- Holds the oil of an air-line lubricator, at least 30 cm³, with the level visible. The user unscrews it by hand to refill it.
- Heights are below the ports' axis.
- Body: collar ending at 25; M36 x 1.5 inside from 25 to 16.5; above it a plain 33.6 mm bore from 13.2 to the ceiling at 9.2.
- Seal: an O-ring, 31 x 1.5 mm, in that plain bore at 11.7.
- A 5 mm siphon tube hangs 9.7 mm off the axis, down to 86.
- The next bowl hangs 40 mm away, so at most 39 mm across.
- Some sites hook a metal guard on below the collar.
- 16 bar inside, which pushes the bowl down with 1,420 N. Mineral oil, 5 to 45 °C, knocks.
- 20,000 a year.

It must be clear and survive a knock at 16 bar. Acrylic would shatter, so I mould it in polycarbonate and keep the stress below 14 MPa.

The plain neck, 33.4 mm outside and about 28.9 inside, sees 11 MPa. The O-ring's groove leaves only 1.1 mm of wall, but pressure reaches its outside too. The groove is 31.2 mm across, which squeezes the ring 20%. Below the 37.6 mm rim the wall is 3.4 to 4.3 mm.

The inside narrows from 29 to 26 mm so that the core draws, and 35 cm³ stands about 61 mm deep. The floor at 92.5 is 4 mm thick and sees about 13 MPa as a clamped plate. Rounded corners, 5 mm inside and 8 outside, keep the wall even there. A 1 mm sump thins the centre over a hollow boss, whose ring stiffens it; a burst test must confirm this.

Four lugs take the guard. If they ran straight down from the rim's underside and stood only 0.4 mm proud, a hook would find no ledge to hang on. So their tops lie at 30, which leaves a 2.5 mm gap under the rim, and they reach 38.4 mm across, 1 mm proud of the wall. Their corners sweep 38.7 mm, which still clears the next bowl. The slides that mould the O-ring's groove also form this gap. Four ribs lower down give the fingers hold.

CAD program (CadQuery, mm):

```python
"""Oil bowl."""

import math
import cadquery as cq

DRAFT = 0.6
PLAY = 0.2
GLAND = 1.2  # room for a 1.5 cord
COLLAR_END_Z = -25
COLLAR_THREAD = (36, 1.5)
BOWL_RELIEF_Z, BOWL_BORE, CEILING_Z = -16.5, 33.6, -9.2
BOWL_D, BOWL_RIM_D, BOWL_RIM_Z, STEP_Z, FOOT_D, BOTTOM_Z, BOTTOM_R = 36.4, 37.6, -27.5, -71, 33.6, -96.5, 8
BOSS_D = 14
BOSS_Z = -107
FLOOR_Z = -92.5
GUARD_LUGS = 4
GUARD_LUG_D = 38.4
GUARD_LUG_TOP_Z, GUARD_LUG_Z = -30, -33.5  # the guard hooks into the gap between rim and lugs
RIB_TURN = 60
SUMP_D, SUMP_DEPTH = 10, 1
BOWL_ID = 29
BOWL_RING_Z = -11.7
BOWL_GROOVE_W = 2
BOWL_LIP_D = 33
BOWL_THREAD_Z = -23.2
DRAIN_THREAD = (10, 1)


def lean(height, angle=DRAFT):
    """What draft takes off a diameter over that height."""
    return 2 * abs(height) * math.tan(math.radians(angle))


def turned(*outline):
    """Revolves corners (diameter, z) or (diameter, z, radius) about the z axis."""
    points = [(d / 2, z) for d, z, *_ in outline]
    section = cq.Sketch().polygon([*points, points[0]])
    for d, z, radius in (corner for corner in outline if len(corner) == 3):
        section.vertices(cq.selectors.NearestToPointSelector((d / 2, z, 0))).fillet(radius).reset()
    return cq.Workplane("XZ").placeSketch(section).revolve(360, (0, 0, 0), (0, 1, 0))


def rod(d, start, end, draft=0):
    """A cylinder along the z axis, of diameter d at start and narrowing towards end."""
    return turned((0, start), (d, start), (d - lean(end - start, draft), end), (0, end))


def bowl_shell():
    big, land, neck, top = COLLAR_THREAD[0], BOWL_BORE - PLAY, BOWL_BORE - 2 * GLAND, CEILING_Z - 0.5
    gland, lip, waist = BOWL_RING_Z - BOWL_GROOVE_W / 2, BOWL_RING_Z + BOWL_GROOVE_W / 2, BOWL_D - lean(STEP_Z - BOWL_RIM_Z)
    bowl = turned(
        (BOWL_ID, top), (BOWL_LIP_D, top, 0.4), (BOWL_LIP_D, lip), (neck, lip, 0.25), (neck, gland, 0.25), (land, gland),
        (land, BOWL_RELIEF_Z + 0.7), (big, BOWL_RELIEF_Z - 0.5), (big, BOWL_THREAD_Z),
        (land + 0.4, BOWL_THREAD_Z - 0.6, 0.4), (land + 0.4, COLLAR_END_Z, 0.4), (BOWL_RIM_D, COLLAR_END_Z),
        (BOWL_RIM_D - 0.1, BOWL_RIM_Z), (BOWL_D, BOWL_RIM_Z), (waist, STEP_Z), (FOOT_D, STEP_Z - 2),
        (FOOT_D - lean(BOTTOM_Z - STEP_Z), BOTTOM_Z, BOTTOM_R),
        (BOSS_D, BOTTOM_Z, 1), (BOSS_D - lean(BOSS_Z - BOTTOM_Z, 1), BOSS_Z, 0.5), (0, BOSS_Z), (0, FLOOR_Z),
        (BOWL_ID - lean(FLOOR_Z - top, 1), FLOOR_Z, BOTTOM_R - 3),
    )
    lugs = (  # lugs for a bowl guard
        cq.Workplane("XY", origin=(0, 0, GUARD_LUG_TOP_Z))
        .polarArray(GUARD_LUG_D / 2 - 1, 0, 360, GUARD_LUGS)
        .rect(2, 4.5)
        .extrude(GUARD_LUG_Z - GUARD_LUG_TOP_Z, taper=1)
    )
    ribs = (  # finger ribs
        cq.Workplane("XY", origin=(0, 0, STEP_Z))
        .polarArray(FOOT_D / 2 - 0.4, RIB_TURN, 360, GUARD_LUGS)
        .rect(2.4, 2.2)
        .extrude(BOTTOM_Z + BOTTOM_R - STEP_Z, taper=1)
    )
    return bowl.union(lugs).union(ribs)


result = (
    bowl_shell()
    .cut(rod(DRAIN_THREAD[0] - 1, BOSS_Z, BOTTOM_Z, 1))
    .cut(rod(SUMP_D, FLOOR_Z, FLOOR_Z - SUMP_DEPTH, 15))
)
```
